First gear of a small three-stage drive, used for both wheels and the side brush of a cleaning robot: three in each, 300,000 a year.

It sits on a motor shaft 2 mm across, with a flat 0.5 mm from the centre. Measured from the gearbox plate, the flat begins at 0.3 mm and the shaft ends at 4.6 mm. The pinion drives a nylon wheel of 46 teeth, module 0.7, 20° pressure angle, profile shift -0.3, whose teeth lie from 0.5 to 4 mm above the plate. The centres are 20.3 mm apart. Speed is up to 8,400 rpm. A stalled wheel motor gives 22 mN·m. The gearbox is greased and closed, and nothing else holds the pinion on its shaft.

The centres leave 2 × 20.3 / 0.7 - 46 = 12 teeth. Without correction, so few would be undercut at the root. A profile shift of +0.3 avoids that and cancels the wheel's -0.3, so the centre distance stays standard.

At stall the tooth force is 22 mN·m / 4.2 mm = 5 N, or about 7 MPa at the root over the wheel's 3.5 mm face. Plastic is ample. I choose acetal because it runs well against nylon, and moulding because it gives finished teeth and the D-shaped bore at once.

The bore is 0.06 mm under the shaft's size, flat included. The press holds the pinion along the shaft and the flat carries the torque. A 0.3 mm chamfer at one end starts it on. It is 4.2 mm long, so that from 0.3 mm above the plate it covers the wheel's face at both edges.

The part in CadQuery (millimetres):

```python
"""Motor pinion. z = 0 is the chamfered end, which faces the gearbox plate and lies 0.3 mm above it."""

import math
import cadquery as cq

SHAFT_PRESS = 0.06
MODULE, PRESSURE_ANGLE, SHIFT, BACKLASH = 0.7, 20, 0.3, 0.06
PINION_TEETH = 12
PINION_L = 4.2


def polar(r, angle):
    return r * math.cos(math.radians(angle)), r * math.sin(math.radians(angle))


def flatted(d, less=0):
    """A motor's shaft with its flat, or the bore for it."""
    r, flat = (d - less) / 2, d / 4 - less / 2
    y = math.sqrt(r**2 - flat**2)
    return cq.Workplane("XY").moveTo(flat, -y).lineTo(flat, y).threePointArc((-r, 0), (flat, -y)).close()


def teeth(count, shift=0):
    """Involute spur teeth, the first on +x."""
    pressure, pitch_r = math.radians(PRESSURE_ANGLE), MODULE * count / 2
    base, tip, root = pitch_r * math.cos(pressure), pitch_r + MODULE * (1 + shift), pitch_r - MODULE * (1.25 - shift)
    middle = (base + tip) / 2

    def involute(angle):
        return math.tan(angle) - angle

    def half(r):
        thickness = (math.pi / 2 + 2 * shift * math.tan(pressure) - BACKLASH / MODULE) / count
        return math.degrees(thickness + involute(pressure) - involute(math.acos(min(base / r, 1))))

    def flank(r, k, side):
        return polar(r, 360 * k / count + side * half(r))

    outline = cq.Workplane("XY").moveTo(*flank(root, -1, 1))
    for k in range(count):
        outline = (
            outline.lineTo(*flank(root, k, -1))
            .lineTo(*flank(base, k, -1))
            .threePointArc(flank(middle, k, -1), flank(tip, k, -1))
            .lineTo(*flank(tip, k, 1))
            .threePointArc(flank(middle, k, 1), flank(base, k, 1))
            .lineTo(*flank(root, k, 1))
        )
    return outline.close()


def lead_in(d, depth):
    return cq.Workplane(obj=cq.Solid.makeCone(d / 2 + depth, d / 2, depth))


bore = 2
length = PINION_L

gear = (
    teeth(PINION_TEETH, SHIFT)
    .extrude(length)
    .cut(flatted(bore, SHAFT_PRESS).extrude(length))
    .cut(lead_in(bore - SHAFT_PRESS, 0.3))
)

result = gear
```
